A rotating radar on a spraying drone needs a foot that joins it to the airframe and keeps water out. Datum: the mounting wall and the radar's axis.

- The wall is flat plastic, 2.4 to 3 mm thick, with three 4.5 mm holes on an 84 mm circle and a cable opening at least 26 mm wide. M4 × 10 screws come through it. On the front radar their heads lie inside the dry nose; on the rear one, where the wall is 3 mm thick, they are out in the wet.
- The radar module has a round foot, 96 mm across and 3 mm thick, with three holes on the same 84 mm circle, also for M4 × 10 screws. It gives off up to 12 W.
- Its turning antenna starts 24 mm above the underside of that foot. No metal may surround it.
- A plastic radome, 110 mm outside, is bonded on top. Its spigot is 3 mm long and tapers from 105.3 to 105 mm across.
- A foam ring, 104 by 96 mm and 3 mm thick, seals against the wall and should be pressed to 2 mm.
- Hosed down daily (IP56); 0 to 40 °C.
- 60,000 pieces a year.

Heat, threads and a true sealing face all point to metal, and the volume to die casting in aluminium A380. The base is a shallow cup with a 2.5 mm floor and a wall that thins to 2.2 mm at the rim.

The foam lies in a groove 2 mm deep. The metal beside it seats on the wall, so the squeeze doesn't depend on how hard the screws are pulled. The groove runs outside the screws, which therefore need no seals of their own on the front radar. On the rear one the foam isn't enough: water can creep under the heads and through the 4.5 mm holes, and so get behind it. Those three screws each need a rubber-faced sealing washer under the head; one 1 mm thick still leaves 10 - 3 - 1 = 6 mm of screw in the thread.

Three bosses, 20 mm high, are tapped M4 right through. One thread takes the wall's screw from below and the module's from above; each enters less than 8 mm, so they don't meet. The rim stands 27 mm high, and the antenna starts at 20 + 24 = 44 mm, well clear of metal. The rim's bore leaves 0.15 to 0.2 mm round the radome's spigot for adhesive. A 24 mm hole passes the cable.

The model, in CadQuery:

```python
"""Radar base."""

import math
import cadquery as cq


def sin(degrees):
    return math.sin(math.radians(degrees))


def cos(degrees):
    return math.cos(math.radians(degrees))


def tan(degrees):
    return math.tan(math.radians(degrees))


def ring(radius, count, first=0):
    """Evenly spaced points on a circle."""
    return [(radius * cos(first + k * 360 / count), radius * sin(first + k * 360 / count)) for k in range(count)]


FOAM_FITTED = 2
RADAR_D = 110
RADAR_BASE = 27
RADAR_SCREWS = ring(42, 3, 30)
RADAR_BOSS = 20
RADAR_GASKET = (104, 96)  # in a groove under each radar's base, outside its screws


def posts(spots, d, start, stop, draft=0):
    """Round bosses of diameter d at start, the upper end; they narrow by draft toward stop."""
    high = start - stop
    post = cq.Solid.makeCone(d / 2 - high * tan(draft), d / 2, high)
    return cq.Workplane("XY", origin=(0, 0, stop)).pushPoints(spots).eachpoint(post)


def blank_radar_base():
    r, outer, inner, roof = RADAR_D / 2, RADAR_GASKET[0] / 2 + 0.7, RADAR_GASKET[1] / 2 - 0.7, FOAM_FITTED + 2.5
    groove = [(inner - 0.2, 0), (inner, FOAM_FITTED), (outer, FOAM_FITTED), (outer + 0.2, 0)]
    profile = [(12, 0), *groove, (r + 0.8, 0), (r, RADAR_BASE), (r - 2.2, RADAR_BASE), (r - 3, roof), (inner - 1.5, roof), (inner - 3.5, 2.5), (12.2, 2.5)]
    return (
        cq.Workplane("XZ")
        .polyline(profile)
        .close()
        .revolve(360, (0, 0, 0), (0, 1, 0))
        # corners of the gasket groove
        .edges("%CIRCLE")
        .filter(lambda e: abs(e.Center().z - FOAM_FITTED) < 0.01)
        .fillet(0.5)
        # foot of the wall
        .edges("%CIRCLE")
        .filter(lambda e: abs(e.Center().z - roof) < 0.01 and abs(e.radius() - (r - 3)) < 0.01)
        .fillet(2)
        .union(posts(RADAR_SCREWS, 7.6, RADAR_BOSS, 1, -1.5))
    )


def bores_radar_base():
    """Tapped through the bosses from below."""
    return cq.Workplane("XY", origin=(0, 0, -1)).pushPoints(RADAR_SCREWS).circle(4 / 2).extrude(RADAR_BOSS + 1)


result = blank_radar_base().cut(bores_radar_base())
```
